Three studs hang under the record player's steel chassis, 150,000 a year in all. Two guide plastic slides; the third anchors a spring.

Measure down from the sheet's underside. The sheet is 1.21 mm thick with a 4.1 mm hole, and little may stand above it. The slides are 2.4 mm thick, lie between 2.7 and 5.1 mm, and have slots 5.1 and 5.2 mm wide. They must slide freely and be kept on by a DIN 6799 clip of size 4, 0.7 mm thick. On the third stud a hook of 0.6 mm wire pulls sideways at 5.6 mm with up to 11.5 N, and must not slip off.

A careless push on a control lever puts 40 N sideways on a guide stud, at the middle of the slide. It's a dry indoor job.

One shape can serve all three places if the clip's groove also takes the spring's hook. The groove runs from 5.2 to 5.95 mm below the sheet. That suits the 0.7 mm clip, and the 0.6 mm wire lies in it at 5.6 mm.

The shank is 5 mm, a sliding fit in both slots. An 8 mm shoulder ends at 2.5 mm, so the slide's 2.4 mm lie in a space of 2.7 mm and can't bind. The stud ends at 7 mm.

A 4 mm tail passes through the sheet and is staked over to 5.6 mm, standing only 0.8 mm proud. The stud is cold-headed from soft C10C steel, which stakes without cracking; its groove is then turned, and the stud is zinc-plated. The worst section is the tail at the sheet: 40 N × 3.9 mm over 6.3 mm³ is 25 MPa.

CAD program (CadQuery, mm):

```python
"""Short stud, drawn as staked. It is made with a straight 4 mm tail, 2.8 mm long."""

import cadquery as cq

SHEET = 1.21
SHORT_SHOULDER = -2.5
SHORT_CLIP = -5.2
STUD_D = 5

# staked into the chassis, grooved for a DIN 6799 clip
r = STUD_D / 2
profile = [
    (0, SHORT_CLIP - 1.8),
    (r, SHORT_CLIP - 1.8),
    (r, SHORT_CLIP - 0.75),
    (2, SHORT_CLIP - 0.75),
    (2, SHORT_CLIP),
    (r, SHORT_CLIP),
    (r, SHORT_SHOULDER),
    (4, SHORT_SHOULDER),
    (4, 0),
    (2, 0),
    (2, SHEET),
    (2.8, SHEET),
    (2.8, SHEET + 0.8),
    (0, SHEET + 0.8),
]

result = cq.Workplane("XZ").polyline(profile).close().revolve(360, (0, 0, 0), (0, 1, 0))
```
